- Forms the back and most of the bottom of a digging shell that holds about 18 litres.
- Datum: the shell's pivot, shell closed; x points away from the mouth, z up.
- Top plate: slopes down 30 degrees; its underside passes through x 155, z -40, just short of its rear edge.
- Lip: begins near x -55, z -301 and cuts at x -154, z -324.
- Side plates stand 320 mm apart.
- Two 8 mm carrying arms meet its inside over about 113 mm, from 14 mm below its top edge, 33 mm each side of the middle.
- The lip presses with 4.8 kN, and the shell carries 60 kg.
- Wet soil should slide out, and the back must not drag in the ground as the shell turns.
- 800 pieces a year.

Soil sticks in corners, so the back is one smooth sheet from top plate to lip. It runs straight for 50 mm, then curves through 58 degrees at 300 mm outside radius. The lip's edge cuts at 359 mm from the pivot, while no point of the back lies further out than about 306 mm. It therefore follows in the space already cut.

The material is S355, 5 mm thick. The side plates hold its edges and the arms stiffen its upper part. It is 320 mm wide, to fit between the sides.

The blank is a plain laser-cut rectangle, about 350 mm long, bent in the plate rolls. Rolls leave the end of a sheet flat, so the straight run at the top saves bending that end beforehand. It also gives the arms a flat start. The lip end is curved right to its edge, so it must be bent to the radius in a press before rolling: left flat over 50 mm like the top end, its edge would stand 4 mm off the curve of the side plates.

CAD program (build123d, mm):

```python
"""Shell back, drawn lying on its side: x points away from the mouth, y is up (the brief's z), and z runs across the shell.
The origin is on the pivot's axis, level with the inside of one side plate."""

import math
from build123d import *

def polar(r, angle, about=(0, 0)):
    return about[0] + r * math.cos(math.radians(angle)), about[1] + r * math.sin(math.radians(angle))


SHELL_INSIDE = 320  # from the capacity
BACK_T = 5
TOP_FRONT = (86, 0)
TOP_SLOPE = 30
TOP_W = 80
BACK_LEAN, BACK_FLAT, BACK_R, BACK_ARC = 14, 50, 300, 58
TOP_REAR = polar(TOP_W, -TOP_SLOPE, TOP_FRONT)
BACK_KNEE = polar(BACK_FLAT, -90 - BACK_LEAN, TOP_REAR)
BACK_CENTRE = polar(BACK_R, 180 - BACK_LEAN, BACK_KNEE)
BACK_END = polar(BACK_R, -BACK_LEAN - BACK_ARC, BACK_CENTRE)

inner = BACK_R - BACK_T
with BuildPart() as back:
    with BuildSketch():
        with BuildLine():
            knee, end = polar(inner, -BACK_LEAN, BACK_CENTRE), polar(inner, -BACK_LEAN - BACK_ARC, BACK_CENTRE)
            Polyline(knee, polar(BACK_T, 180 - BACK_LEAN, TOP_REAR), TOP_REAR, BACK_KNEE)
            RadiusArc(BACK_KNEE, BACK_END, BACK_R)
            Line(BACK_END, end)
            RadiusArc(knee, end, inner)
        make_face()
    extrude(amount=SHELL_INSIDE, dir=(0, 0, 1))

result = back.part
```
